A ceramic pressure cell needs its gas-side plate. Gas enters from below, spreads under a diaphragm and bows it upward.

Take the underside as z = 0.

- **Below:** a Kovar port is brazed on. It has a flat land 12 mm across and a spigot 5.6 mm across that rises to z = 0.8 mm, with a 4 mm gas bore.
- **Above:** an alumina diaphragm, 38 mm across with a flat 18.5 mm from the axis. It is joined by a ring of printed glass, 33 to 38 mm across, and must be free inside that ring. Its underside may lie up to 4 mm above the datum.

The discs are lined up in the furnace by their flats. Gas pressure reaches 4 bar absolute, with 1 bar outside. Brazing takes 850 °C and the glass 630 °C. A can with a 40 mm bore surrounds the cell. Plan for 4,000 a year.

Alumina matches the diaphragm's expansion and stands both furnace runs. At this volume the plate is pressed from powder and fired; then both faces are lapped, because braze and glass need flat lands.

It has the diaphragm's outline, 38 mm with the same flat, and is 3 mm thick. A recess 33 mm across and 0.5 mm deep forms the gas chamber and leaves a rim 2.5 mm wide for the glass, 2 mm at the flat. The floor is then 2.5 mm. With 3 bar across it, a plate simply supported at its edge sees 1.2 × 0.3 × (16.5/2.5)² = 16 MPa, and about twice that at the hole, which is little for alumina.

The centre hole is 5.8 mm, 0.1 mm clear of the spigot all round. All shapes open straight up or down, as pressing asks. The lower edge has a 0.3 mm chamfer.

The model, in build123d:

```python
"""Lower plate."""

from build123d import *

EDGE = 0.3  # chamfer of the lower edge
PORT_SPIGOT_D = 5.6
CELL_D = 38
CELL_FLAT = 0.5
LOWER_T, LOWER_RECESS, LOWER_BORE = 3, 0.5, PORT_SPIGOT_D + 0.2
WETTED_D = 33  # a second glass ring, on top of the diaphragm, reaches further in; the one on this plate stands back, so that the diaphragm bends over that one: 22 MPa of peel at 4 bar, 4 at full scale (1.33 bar)


def cell_outline():
    with BuildSketch() as outline:
        Circle(CELL_D / 2)
        with Locations((CELL_FLAT, 0)):
            Rectangle(CELL_D, 2 * CELL_D, mode=Mode.INTERSECT)
    return outline.sketch


with BuildPart() as plate:
    extrude(cell_outline(), LOWER_T)
    chamfer(plate.edges().group_by(Axis.Z)[0], EDGE)
    with Locations((0, 0, LOWER_T)):
        CounterBoreHole(LOWER_BORE / 2, WETTED_D / 2, LOWER_RECESS)

result = plate.part
```
